Please design the part that spaces 24 bearing balls, 3 mm each, on a 31 mm circle under a chuck's nut. It also has to carry the loose balls as one unit while the chuck is put together from above.

Heights are from the plane of the ball centres. The lower race's face is at -1.15 and the nut's rear face at +1.15. The nut's ball track runs out through its rim, so the nut's side starts only at +1.5. The nut is 33 mm across and turns by hand; the balls, and this part with them, go round at about half its speed. The part should stay centred on the nut.

Jaws slide past inside, so keep a bore of at least 25.4 mm. Outside, the sleeve's bore is 38.5 mm. Above the nut's rear edge there is free room up to +4.6, except that from +3.85 six lugs stand 0.5 mm in from the sleeve's bore. It carries no thrust and lives in grease. Make it cheap: 100,000 a year.

With no thrust to carry, the cage only needs to be slippery and cheap, so it is moulded in acetal. The plate is 1.6 mm thick in a 2.31 mm gap, which leaves 0.35 mm to each race.

Each pocket is a 3.2 mm hole from above that ends in a round cup. The cup's opening underneath is only 2.8 mm, so a 3 mm ball can't drop through, yet it stands out far enough to reach the lower race. The balls go in from above and the filled cage is lifted on as one. About 0.85 mm of wall is left between pockets.

A lip round the edge, 33.4 mm inside, reaches 1 mm up the nut's side, from +1.5 to +2.5, and centres the cage on it. The bore is 26.3 mm, clear of the jaws, and the outside is 36.4 mm. Holes and lip all open upwards, so a plain two-part mould makes it.

The model, in OpenSCAD:

```openscad
// Ball cage.

$fn = 192;
eps = 0.01;

GAP = 0.2;
NUT_D = 33;
BALLS = 24;
BALL_D = 3;
BALL_CIRCLE = 31;
CAGE_D = 36.4;
CAGE_BORE = 26.3;
CAGE_T = 1.6;
CAGE_LIP = 1.7;
CUP_STEPS = 14;

// round-bottomed cutter, its ball centre at the origin
module ball_cup() {
    r = (BALL_D + GAP) / 2;
    rotate_extrude($fn = 48)
        polygon(concat(
            [for (i = [0 : CUP_STEPS])
                let (a = -90 + 90 * i / CUP_STEPS)
                [r * cos(a), r * sin(a)]],
            [[r, BALL_D], [0, BALL_D]]
        ));
}

difference() {
    translate([0, 0, -CAGE_T / 2])
        cylinder(d = CAGE_D, h = CAGE_T + CAGE_LIP);

    // the lip centres it on the nut
    translate([0, 0, CAGE_T / 2])
        cylinder(r = NUT_D / 2 + GAP, h = CAGE_LIP + eps);

    translate([0, 0, -CAGE_T / 2 - eps])
        cylinder(d = CAGE_BORE, h = CAGE_T + CAGE_LIP + 2 * eps);

    // cups carry the balls
    for (i = [0 : BALLS - 1])
        rotate([0, 0, i * 360 / BALLS])
            translate([BALL_CIRCLE / 2, 0, 0])
                ball_cup();
}
```
